A fin motor runs dry in a can at 30 m depth, and its 12 mm shaft comes out through the lid you're to design. The can is 120 mm outside and 102 mm inside, 44 mm deep from its rim, with six M3 threads on a 55.5 mm radius. The motor reaches 34 mm back from its mounting face; it centres on a 36 mm spigot, 2.5 mm long, and takes four M3 screws on a 40 mm radius. Its output hub, 22 mm in diameter, turns with the shaft and reaches 9 mm in front of the mounting face.

In front, the lid bolts to a 12.7 mm bracket with a 28 mm bore and six M4 clearance holes on a 22 mm radius. The bracket's foot, 62 mm wide, runs down across the lid's face and past its rim. The shaft's lip seal is 22 mm in diameter and 5 mm wide, and tolerates the shaft 0.1 mm off its axis at most. Sea water outside; four lids a year.

Everything here depends on one axis: bracket, seal, motor and can all centre on the lid. Turning gives that. The motor's 36 mm H7 bore is held within 0.05 mm of the seal's seat, and with the fit's play the shaft lies at most 0.07 mm off, inside the lip's 0.1.

An 8 mm flange covers the can's rim, and a 7 mm spigot enters its bore. The motor's face lies on the spigot's end, so its back reaches 41 mm into the 44 mm can. A 26 mm bore behind the seal's shoulder leaves the motor's hub 2 mm all round and 1 mm at its end. A groove 98 mm in diameter squeezes a 2.5 mm O-ring to 2 mm.

In front, a 27.94 mm boss, 3 mm long, locates in the bracket. The seal is pressed in from that side against a shoulder, so the sea pushes it home. The M4 and motor threads are blind, so no screw opens a leak path. The can's screws are countersunk outside the O-ring, as the bracket's foot lies flat over the lowest. The metal is 6061-T6, anodised.

CAD program (build123d, mm):

```python
"""Can lid. Holds the shaft seal in front and the gear motor behind. The motor's spigot sits in an H7 bore, which runs within 0.05 of the seal's seat:
with the fit's play the shaft lies at most 0.07 off the seal's axis, where the lip allows 0.1."""

import math
from collections import namedtuple
from build123d import *

CAN_D = 120
CAN_BORE = 102
CAN_LID = 8
CAN_SPIGOT = 7
CAN_SCREW_R = 55.5
CAN_MOUNT_R = 22
FIN_MOTOR_R = 40
FIN_MOTOR_PILOT = 36
FIN_MOTOR_PILOT_L = 3
PITCH = {3: 0.5, 4: 0.7, 5: 0.8, 6: 1, 10: 1.5, 12: 1, 20: 2.5}
CENTRE_DEPTH = 2.2
CLEARANCE = {3: 3.4, 4: 4.5, 5: 5.5, 6: 6.6}
Z = Vector(0, 0, 1)
Bore = namedtuple("Bore", "at along d depth tap tap_depth sink ream blind", defaults=(0, 0, 0, False, False))


def clear(at, along, m, depth, sunk=False):
    """Clearance hole for a screw, countersunk for ISO 10642 if sunk."""
    return Bore(Vector(at), Vector(along), CLEARANCE[m], depth, sink=round(2.24 * m + 0.1, 1) * sunk)


def tapped(at, along, m, depth, blind=True):
    return Bore(Vector(at), Vector(along), round(m - PITCH[m], 1), depth + 2 * PITCH[m] * blind, m, depth, blind=blind)


def pilot(h):
    """The drill's diameter: under size where a reamer follows."""
    return h.d if not h.ream else round(h.d - (0.2 if h.d <= 6 else 0.3 if h.d <= 13 else 0.5), 1)


def drill(holes):
    """Takes the holes out of the part that is being built; threads stand at their major diameter."""
    cuts = []
    for h in holes:
        r, mouth = pilot(h) / 2, (h.tap or h.d) / 2
        side = [(h.sink / 2, -1), (h.sink / 2, 0), (mouth, h.sink / 2 - mouth)] if h.sink else [(mouth, -0.01)]
        side += [(mouth, h.tap_depth), (r, h.tap_depth)] * bool(h.blind and h.tap)
        side += [(mouth, h.depth)] * (h.blind and h.ream)
        side += [(r, h.depth), (0, h.depth + 0.6 * r)] if h.blind else [(mouth, h.depth), (0, h.depth)]
        section = Face(Wire.make_polygon([(a, 0, b) for a, b in [(0, side[0][1]), *side]]))
        cuts.append(Plane(h.at, z_dir=h.along) * Solid.revolve(section, 360, Axis.Z))
    add(cuts, mode=Mode.SUBTRACT)


def polar(r, angle, z=0.0):
    return Vector(r * math.cos(math.radians(angle)), r * math.sin(math.radians(angle)), z)


def ring(r, count, z=0.0, first=0.0):
    return [polar(r, first + 360 * k / count, z) for k in range(count)]


def steps(start, *runs, edge=0.4):
    """One side of a turned piece as (r, z), from z = start through runs of (diameter, end z). A negative edge: the side is a bore."""
    points = []
    for k, (d, end) in enumerate(runs):
        proud = lambda j: not 0 <= j < len(runs) or (d - runs[j][0]) * math.copysign(1, edge) > 2.5 * abs(edge)
        r, c = d / 2, abs(edge)
        points += [(r - edge, start), (r, start + c)] if proud(k - 1) and d else [(r, start)]
        points += [(r, end - c), (r - edge, end)] if proud(k + 1) and d else [(r, end)]
        start = end
    return points


def bores(start, *runs, edge=0.4):
    return steps(start, *runs, edge=-edge)


def turn(outside, inside=None):
    """Revolves a profile about Z in the part that is being built."""
    inside = inside or [(0, outside[0][1]), (0, outside[-1][1])]
    revolve(Face(Wire.make_polygon([(r, 0, z) for r, z in outside + inside[::-1]])), Axis.Z)


CAN_PILOT = 28
LID_END = CAN_LID + CAN_SPIGOT
CAN_LID_PROFILE = (steps(-3, (CAN_PILOT - 0.06, 0), (CAN_D, CAN_LID), (CAN_BORE - 0.1, CAN_LID + 1.8), (CAN_BORE - 4, CAN_LID + 5.2), (CAN_BORE - 0.1, LID_END)),
                   bores(-3, (22, 2), (14, 5), (26, LID_END - FIN_MOTOR_PILOT_L), (FIN_MOTOR_PILOT, LID_END)))
CAN_LID_HOLES = [*[clear(p, Z, 3, CAN_LID, True) for p in ring(CAN_SCREW_R, 6, first=30)], *[tapped(p, Z, 4, 9) for p in ring(CAN_MOUNT_R, 6)],
                 *[tapped(p, -Z, 3, 8) for p in ring(FIN_MOTOR_R, 4, LID_END, 45)]]
profile = CAN_LID_PROFILE
holes = CAN_LID_HOLES
centre = 0

with BuildPart() as piece:
    turn(*profile)
    if centre:
        mouth = Plane((0, 0, profile[0][-(centre > 0)][1]), z_dir=-Z * centre)
        add(Solid.make_cone(CENTRE_DEPTH * math.tan(math.radians(30)), 0, CENTRE_DEPTH, mouth), mode=Mode.SUBTRACT)
    if holes:
        drill(holes)

result = piece.part
```
